Between a robot's palm and its thumb is an opening that must stay covered against dust while the thumb swings 90° and bends 59°. From the wrist face's centre, the palm's window reaches from about 5 to 57 mm in height and from x = 0.4 mm round the thumb's side to the back shell's edge at y = 4 mm; its edge is 1.2 to 2.4 mm thick. The thumb swings about an upright axis at x 13.5, y −7.5 and bends about a cross axis 13.6 mm out from it, at height 31 mm. Its cuff is about 20 × 21 mm, with a bead 0.6 mm high and 1.6 mm wide, 19.9 mm beyond the bend axis. The cover has to come off for service and go on again, and must not hold back a small drive of 0.4 N m, which gives 1.2 N m for a second at most. Make 500 a year.

A plain sleeve would have to stretch a long way on one side and bunch up on the other. Five hollow folds let the length come from unfolding, which takes little of the drive's torque. The wall is 0.9 mm of NBR.

I shape it for a pose inside the travel, 30° of swing and 25° of bend, so that it is worked both ways from rest. The folds are 3.4 to 5.8 mm deep, and deepest on the outer side, which about doubles its length as the thumb swings across the palm. Whether they last is to be tested.

Neither end is glued. The wide end has a neck and a lip that button into the window like a grommet. The narrow end is a grooved collar, moulded 0.15 mm under the cuff all round, which stretches over the bead.

It is compression-moulded over a core between two side jaws, since the folds would lock in a straight mould, and is blown off the core.

CAD program (FreeCAD, mm):

```python
"""Thumb bellows. The palm's sizes are from the wrist face's centre, and the palm faces -y.
The solid has its own origin, on the swing axis at the height of the bend axis; its z leans 70 degrees from upright, midway between +x and -y."""

import math
import FreeCAD as App
import Part
from FreeCAD import Vector

FINGERS = {"Index": (29, 1.5, 83.5, 8, -4, 31, "Short"), "Middle": (10, 3, 87, 3.5, 0, 36, "Long"),
           "Ring": (-10, 3, 84.5, 1, 0, 34, "Long"), "Little": (-29, 1.5, 77.5, -5, 7, 28, "Short")}
SWING_X = 13.5
SWING_Y = -7.5
SWING = 30
BEND_Y = 13.6
BEND_Z = 31
SLEEVE_TILT = 42
SLEEVE_ROWS = [(13, 10.4, 0.3, 21.7), (28, 9.6, 1.5, 21), (39, 8.8, 2.6, 20.3), (49, 8.6, 3.2, 20)]
PALM_ROWS = [(2.5, -21.3, 21.3, -20.8, 20.8, 2, 2, 0), (11, -27, 26.6, -20.3, 21.3, 2.2, 2.7, 0), (25, -32, 31, -18.3, 21.3, 2.5, 3.6, 0),
             (40, -34, 33.1, -16, 21.3, 2.8, 3.8, 0), (55, -35.1, 34.2, -14.2, 21.3, 3.1, 3.8, 0), (63, -35.7, 34.9, -13.3, 21.1, 3.4, 3.8, 0),
             (68, -36, 35.4, -12.4, 20.3, 3.8, 3.9, 0), (71.5, -36.2, 35.7, -11.2, 19, 4.2, 4.2, 0.03), (74, -36.3, 36, -9.7, 17.4, 4.6, 4.6, 0.18),
             (76, -36.4, 36.2, -8.5, 15.8, 5, 5, 0.48), (78, -36.5, 36.4, -7.7, 14.6, 5, 5, 0.76)]
KNUCKLE_Z, ARCH = 84, (86.8, 0.1, -0.0075)   # the arch of the knuckles, as a parabola in x
SEAM_Y = 4
SHELL_T, PAD_T = 1.2, 1.2
THUMB_WINDOW = [(0.9, 12.5, 9), (13, 5.4, 9), (40, 5.6), (40, 54.5), (16, 56.7, 14), (0.4, 41, 14)]
BELLOWS_FOOT = [(14, 60, 2.4, 1.6, 4.7), (37, 57.4, 2, 1.7, 3.5), (61, 52.5, 0.5, 2, 3.4), (83, 44, 0, 2, 3.7), (95, 32, 0, 2, 3.8), (95, 20, -0.6, 2, 4.3),
                (87, 10, -2.1, 2.9, 4.7), (65, 4.4, -2.4, 3.2, 4.4), (38, 3.2, -2, 2.9, 4.2), (12, 3.4, -2.2, 3.5, 4.9), (-7, 7, -0.8, 2.8, 5.7), (-8, 23, -0.3, 2.7, 5.3),
                (-6.5, 41.6, 0, 2.5, 5.4), (-5, 56.2, 1.2, 2.2, 5.8)]
BELLOWS_AXIS = (45, 70)           # from the front, and from upright
FOLD_UPRIGHT, FOLD_FADE = 5, 0.35   # folds that stand closer than this have upright flanks; the last crest is this share lower
FOLDS, BELLOWS_T, BELLOWS_HEM, BELLOWS_END, BELLOWS_COLLAR = 5, 0.9, 0.1, 18, 3.5
HEM_NECK, HEM_LIP = 0.4, 0.8      # in widths of the hem, about 2.4: its neck through the palm's window, and its lip behind the shells
BEAD_Z, BEAD_W, BEAD_H, COLLAR_TIGHT = BELLOWS_END + 1.9, 1.6, 0.6, 0.15   # the cuff's bead, on which the collar is stretched


def cache(function):
    """The function, with its results kept."""
    kept = {}

    def look_up(*key):
        if key not in kept:
            kept[key] = function(*key)
        return kept[key]
    return look_up


def polar(r, angle, about=(0, 0)):
    return about[0] + r * math.cos(math.radians(angle)), about[1] + r * math.sin(math.radians(angle))


X, Z = Vector(1, 0, 0), Vector(0, 0, 1)


def outline(corners):
    """A face through corners (u, v) or (u, v, radius)."""
    edges, spans = [], []
    for before, here, after in zip(corners[-1:] + corners[:-1], corners, corners[1:] + corners[:1]):
        p, r = Vector(*here[:2], 0), sum(here[2:])
        a, b = (Vector(*before[:2], 0) - p).normalize(), (Vector(*after[:2], 0) - p).normalize()
        half = math.acos(a.dot(b)) / 2
        spans.append((p + a * (r / math.tan(half)), p + (a + b).normalize() * (r / math.sin(half) - r), p + b * (r / math.tan(half)), r))
    for (start, middle, end, r), following in zip(spans, spans[1:] + spans[:1]):
        if r:
            edges.append(Part.Arc(start, middle, end).toShape())
        if (end - following[0]).Length > 1e-6:
            edges.append(Part.LineSegment(end, following[0]).toShape())
    return Part.Face(Part.Wire(edges))


def between(rows, z):
    """The row at z, on a smooth curve through rows that start with their z."""
    k = max([0] + [i for i, row in enumerate(rows[:-1]) if row[0] <= z])
    step = rows[k + 1][0] - rows[k][0]
    t = (z - rows[k][0]) / step
    rate = lambda i, c: (rows[min(i + 1, len(rows) - 1)][c] - rows[max(i - 1, 0)][c]) / (rows[min(i + 1, len(rows) - 1)][0] - rows[max(i - 1, 0)][0])
    return [(1 + 2 * t) * (1 - t) ** 2 * rows[k][c] + t * t * (3 - 2 * t) * rows[k + 1][c]
            + step * t * (1 - t) * ((1 - t) * rate(k, c) - t * rate(k + 1, c)) for c in range(len(rows[0]))]


def oval_point(half, depth, full, angle):
    """A point of a superellipse: 2 is an ellipse, 5 nearly square."""
    c, s = polar(1, angle)
    return polar((abs(c / half) ** full + abs(s / depth) ** full) ** (-1 / full), angle)


def sewn(faces):
    """The solid inside faces that meet at their edges."""
    skin = Part.Compound(faces)
    skin.sewShape()
    return Part.makeSolid(skin)


def ease(t):
    t = min(max(t, 0), 1)
    return t * t * (3 - 2 * t)


def knuckle_line(x):
    """The height of the knuckles over x, in steps that are blended across the webs."""
    row = sorted(FINGERS.values())
    level = lambda f: f[2] - (x - f[0]) * math.tan(math.radians(f[3]))
    return level(row[0]) + sum((level(b) - level(a)) * ease((x - (a[0] + b[0]) / 2) / 12 + 0.5) for a, b in zip(row, row[1:]))


def row_height(z, x):
    arch = ARCH[0] + ARCH[1] * x + ARCH[2] * x * x
    return z + ease((z - 25) / 45) * (arch - KNUCKLE_Z) + ease((z - 62) / 14) * (knuckle_line(x) - arch)


def palm_point(angle, z, wall=0):
    """The place on the palm's skin, or a wall under it, on a row and at an angle from +x toward the front."""
    _, left, right, front, back, *fulls, _ = between(PALM_ROWS, z)
    half = (right - left) / 2 - wall * math.hypot(1, (between(PALM_ROWS, z + 0.1)[1] - left) / 0.1)
    u, v = oval_point(half, (SEAM_Y - front if angle > 0 else back - SEAM_Y) - wall, fulls[angle <= 0], -angle)
    x = (left + right) / 2 + u
    return Vector(x, SEAM_Y + v, row_height(z, x))


CARRIER = App.Placement(Vector(SWING_X, SWING_Y, 0), App.Rotation(Z, -90 - SWING))
SLEEVE = CARRIER * App.Placement(Vector(0, BEND_Y, BEND_Z), App.Rotation(X, -SLEEVE_TILT))
BELLOWS = App.Placement(Vector(SWING_X, SWING_Y, BEND_Z),
                        App.Rotation(Z, BELLOWS_AXIS[0]) * App.Rotation(X, BELLOWS_AXIS[1]))   # its own frame: z runs through it, and it curves about x


def cuff_point(k, z, off):
    """Off the cuff's face, at a height on the sleeve; k counts round it."""
    _, half, front, back = between(SLEEVE_ROWS, z)
    u, v = oval_point(half + off, (back - front) / 2 + off, 2.8, -105 + 360 * k / len(BELLOWS_FOOT))
    return SLEEVE.multVec(Vector(u, (front + back) / 2 + v, z))


FOOT_ROWS = [(k, *BELLOWS_FOOT[k % len(BELLOWS_FOOT)][:2]) for k in range(-2, len(BELLOWS_FOOT) + 2)]


def hem_point(k, inset=0, wall=0):
    """On the palm at the outer edge of the bellows' hem, or an inset toward its middle, and a wall under the skin."""
    _, angle, z = between(FOOT_ROWS, k)
    angle, z = 45 + (angle - 45) * (1 - 0.1 * inset), 31 + (z - 31) * (1 - 0.085 * inset)
    skin, normal = palm_point(angle, z), Z.cross(palm_point(angle + 1, z) - palm_point(angle - 1, z)).normalize()
    return skin + normal * normal.dot(palm_point(angle, z, wall) - skin)


@cache
def window_edge(k):
    """The inset at which the hem reaches the edge of the window or of the back shell, and the wall there."""
    window = outline(THUMB_WINDOW)
    front, back = (next(n / 25 for n in range(100) if past(hem_point(k, n / 25)))
                   for past in (lambda p: window.isInside(Vector(p.x, p.z, 0), 1e-6, True), lambda p: p.y < SEAM_Y))
    return max(front, back), SHELL_T + PAD_T * ease(0.75 + (front - back) / 2)


def bellows_lip(k, inset, walls, more):
    edge, wall = window_edge(k)
    return hem_point(k, edge + inset, walls * wall + more)


def bellows_point(k, t):
    """On the straight line from the palm (t = 0) to the thumb (t = 1)."""
    return hem_point(k) * (1 - t) + cuff_point(k, BELLOWS_END, 1.5) * t


@cache
def bellows_out(k):
    """The way in which the folds rise."""
    return (bellows_point(k + 1, 0.5) - bellows_point(k - 1, 0.5)).cross(bellows_point(k, 1) - bellows_point(k, 0)).normalize()


def fold_middle(k, phase):
    """In the middle of the wall. phase counts the folds from valley to valley; where they crowd, their flanks stand upright."""
    _, _, sag, crest, deep = BELLOWS_FOOT[k]
    pitch, top = (bellows_point(k, 1) - bellows_point(k, 0)).Length / FOLDS, crest - BELLOWS_T / 2
    along = phase + min(1, FOLD_UPRIGHT / pitch, 0.5 + (phase < FOLDS - 0.5)) * math.sin(4 * math.pi * phase) / (4 * math.pi)
    low = -BELLOWS_T / 2 if phase > FOLDS - 0.5 else top - deep + (phase < 1.5) * sag / 2
    top -= crest * FOLD_FADE * ease((phase - FOLDS / 2) / 2)
    rise = low + (top - low) * math.sin(math.pi * phase) ** 2 - sag * math.sin(math.pi * (along - 0.5) / (FOLDS - 0.5))
    return bellows_point(k, BELLOWS_HEM + (1 - BELLOWS_HEM) * along / FOLDS) + bellows_out(k) * rise


def fold_point(k, phase, inner):
    round_it = (bellows_point(k, 1) - bellows_point(k, 0)).cross(bellows_out(k))
    normal = round_it.cross(fold_middle(k, phase + 0.001) - fold_middle(k, phase - 0.001)).normalize()
    return fold_middle(k, phase) + normal * (BELLOWS_T * (0.5 - inner))


def ring_through(point, fine=1):
    spots = [n / fine for n in range(fine * len(BELLOWS_FOOT) + 1)]
    to_local = BELLOWS.inverse()
    curve = Part.BSplineCurve()
    curve.interpolate(Points=[to_local.multVec(point(k if fine > 1 else int(k))) for k in spots[:-1]], PeriodicFlag=True, Parameters=spots)
    return Part.Wire([curve.toShape()])


def band(rings, ruled=True):
    """The faces through rings."""
    return Part.makeLoft(rings, False, ruled, False, 8).Faces


@cache
def bellows_rings(inner):
    """The rings of the outer or the inner face: those of the hem, of the folds (eight to each), and of the collar."""
    grommet = [(0, 0, 0), (0, 1, 0), (-HEM_LIP, 1, 0), (-HEM_LIP, 1, BELLOWS_T), (HEM_NECK, 1, BELLOWS_T), (HEM_NECK, 0, 0)]
    hem = [ring_through(lambda k: bellows_lip(k, *corner), 3) for corner in grommet] if inner else [ring_through(hem_point, 3), ring_through(lambda k: hem_point(k, 0.1, -BELLOWS_T), 3)]
    folds = [ring_through(lambda k: fold_point(k, n / 8, inner)) for n in range(4, 8 * FOLDS + 1)]
    groove = [(BEAD_Z + along * BEAD_W, rise * BEAD_H) for along, rise in ((-0.5, 0), (-0.2, 1), (0.2, 1), (0.5, 0))]
    corners = [(BELLOWS_END + 0.3, 0), *groove] if inner else [(z, BEAD_H) for z, _ in groove[::3]]
    collar = [ring_through(lambda k: cuff_point(k, z, off - COLLAR_TIGHT + BELLOWS_T * (1 - inner))) for z, off in (*corners, (BELLOWS_END + BELLOWS_COLLAR, 0))]
    return hem, folds, collar


def bellows_skin(inner):
    """A hem that is buttoned into the palm's window like a grommet, the flanks of the folds, and a grooved collar on the cuff's bead."""
    hem, folds, collar = bellows_rings(inner)
    waves = [face for n in range(0, len(folds) - 1, 4) for face in band(folds[n:n + 5], False)]
    return band(hem + folds[:1]) + waves + band(folds[-1:] + collar)


def bellows_rim(end):
    """The hem's face on the palm, or with end = -1 the collar's edge."""
    return band([bellows_rings(inner)[end][end] for inner in (0, 1)])


result = sewn(bellows_skin(0) + bellows_skin(1) + bellows_rim(0) + bellows_rim(-1))
Part.show(result)
```
